Please design the body of a small junction box that stands on a tank cover and passes three low-power circuits to a camera and two lamps. Ten are needed a year.

It holds one circuit board, 44 x 62 x 1.6, with four M3 screws on a 32 x 50 pattern; parts and solder need 5 mm of air below it. Four cables enter, one from each side, through M12 x 1.5 fittings with 8 mm of thread. Their hexagons are up to 16 across flats. A flat lid with a sponge gasket closes the top, held by four M4 screws outside the sealed space.

Datum: the cover's top and the midpoint between its two M5 threads, 118 apart. The board's long side runs parallel to the line through them. Two of the cover's M16 bolts, on washers 30 across, stand 37 to one side of that line, 55 each way from the midpoint along it. The box is hosed down, stands in sun and rain, and gets stepped on.

At ten a year a box milled from 6061-T6 plate needs no mould, and it takes a boot. It measures 84 by 104 and 28 high, with walls of 5 and a floor of 4.

The pocket is 74 by 94, which leaves at least 15 round the board for wires and for the 3 mm of thread that comes through each wall. The M12 threads sit at mid-wall, 15 up, so their hexagons stay clear of the cover and the lid.

The pocket's corners have a radius of 13. That leaves solid metal for the four M4 lid screws outside the sealed space, and lets a stout cutter clear the pocket. The rim between them is 5 wide for the gasket.

Four posts stand 6 above the floor and carry the board, with blind M3 threads so that no water enters from below. Two ears, 4 thick, reach the M5 threads outside the walls, so the mounting screws do not pierce the box either. The box's middle lies 24 off the line through those threads, away from the cover's bolts, and its corners clear their washers by 5.

The model, in FreeCAD:

```python
"""Junction box. The origin is the middle of its underside, on the cover's top; the midpoint between the cover's two M5 threads lies at x = 24, and the cover's bolts beyond it."""

import FreeCAD as App
import Part
from FreeCAD import Vector

X, Y, Z = Vector(1, 0, 0), Vector(0, 1, 0), Vector(0, 0, 1)

PITCH = {3: 0.5, 4: 0.7, 5: 0.8, 6: 1, 8: 1.25, 10: 1.5, 12: 1.75, 16: 2}
CLEAR = {3: 3.4, 4: 4.5, 5: 5.5, 6: 6.6, 8: 9, 10: 11, 16: 17.5}
GLAND_THREAD = 12
BOX_X = 84
BOX_Y = 104
BOX_H = 28
BOX_WALL = 5
BOX_FLOOR = 4
BOX_CORNER = 5
BOX_POCKET_R = 13
BOX_EARS, BOX_EAR_W = [Vector(24, y, 0) for y in (-59, 59)], 16
BOX_SCREWS = [(x, y) for x in (-36.5, 36.5) for y in (-46.5, 46.5)]
BOX_PORT_Z = 15
BOX_PORTS = [(way * (size / 2) + Z * BOX_PORT_Z, way) for way, size in ((X, BOX_X), (-X, BOX_X), (Y, BOX_Y), (-Y, BOX_Y))]
BOARD_Z = 10
POST_D = 8
BOARD_SCREWS = [(x, y) for x in (-16, 16) for y in (-25, 25)]


def hole(d, depth, point, way=Z):
    """A hole from the point, with its mouth facing the way."""
    return Part.makeCylinder(d / 2, depth, point, -way)


def core_depth(depth, pitch):
    return depth + 1.6 * pitch


def tapped(d, depth, point):
    """A blind thread over its core hole."""
    pitch = PITCH[d]
    return hole(d, depth, point).fuse(hole(round(d - pitch, 1), core_depth(depth, pitch), point))


def rounded_box(x, y, height, radius, z=0):
    box = Part.makeBox(x, y, height, Vector(-x / 2, -y / 2, z))
    return box.makeFillet(radius, [e for e in box.Edges if e.BoundBox.ZLength > 1])


def box_outline(height):
    return rounded_box(BOX_X, BOX_Y, height, BOX_CORNER)


def box_room(z):
    return rounded_box(BOX_X - 2 * BOX_WALL, BOX_Y - 2 * BOX_WALL, BOX_H, BOX_POCKET_R, z)


ear_x = BOX_EARS[0].x
slot = Part.makeBox(BOX_EAR_W, BOX_EARS[1].y - BOX_EARS[0].y, BOX_FLOOR, BOX_EARS[0] - X * (BOX_EAR_W / 2))
ear_ends = [Part.makeCylinder(BOX_EAR_W / 2, BOX_FLOOR, p) for p in BOX_EARS]
ears = box_outline(BOX_FLOOR).multiFuse([slot] + ear_ends).removeSplitter()
ear_corners = [
    e for e in ears.Edges
    if e.BoundBox.ZLength > 1
    and abs(abs(e.CenterOfMass.x - ear_x) - BOX_EAR_W / 2) < 0.001
    and abs(abs(e.CenterOfMass.y) - BOX_Y / 2) < 0.001
]
ears = ears.makeFillet(4.5, ear_corners)

part = box_outline(BOX_H).fuse(ears).removeSplitter()
part = part.cut(box_room(BOX_FLOOR))
posts = [Part.makeCylinder(POST_D / 2, BOARD_Z - BOX_FLOOR, Vector(x, y, BOX_FLOOR)) for x, y in BOARD_SCREWS]
part = part.multiFuse(posts).removeSplitter()

holes = [tapped(3, 5.5, Vector(x, y, BOARD_Z)) for x, y in BOARD_SCREWS]
holes += [tapped(4, 9, Vector(x, y, BOX_H)) for x, y in BOX_SCREWS]
holes += [hole(CLEAR[5], BOX_FLOOR, p + Z * BOX_FLOOR) for p in BOX_EARS]
holes += [hole(GLAND_THREAD, BOX_WALL, point, way) for point, way in BOX_PORTS]

result = part.cut(holes).removeSplitter()
Part.show(result)
```
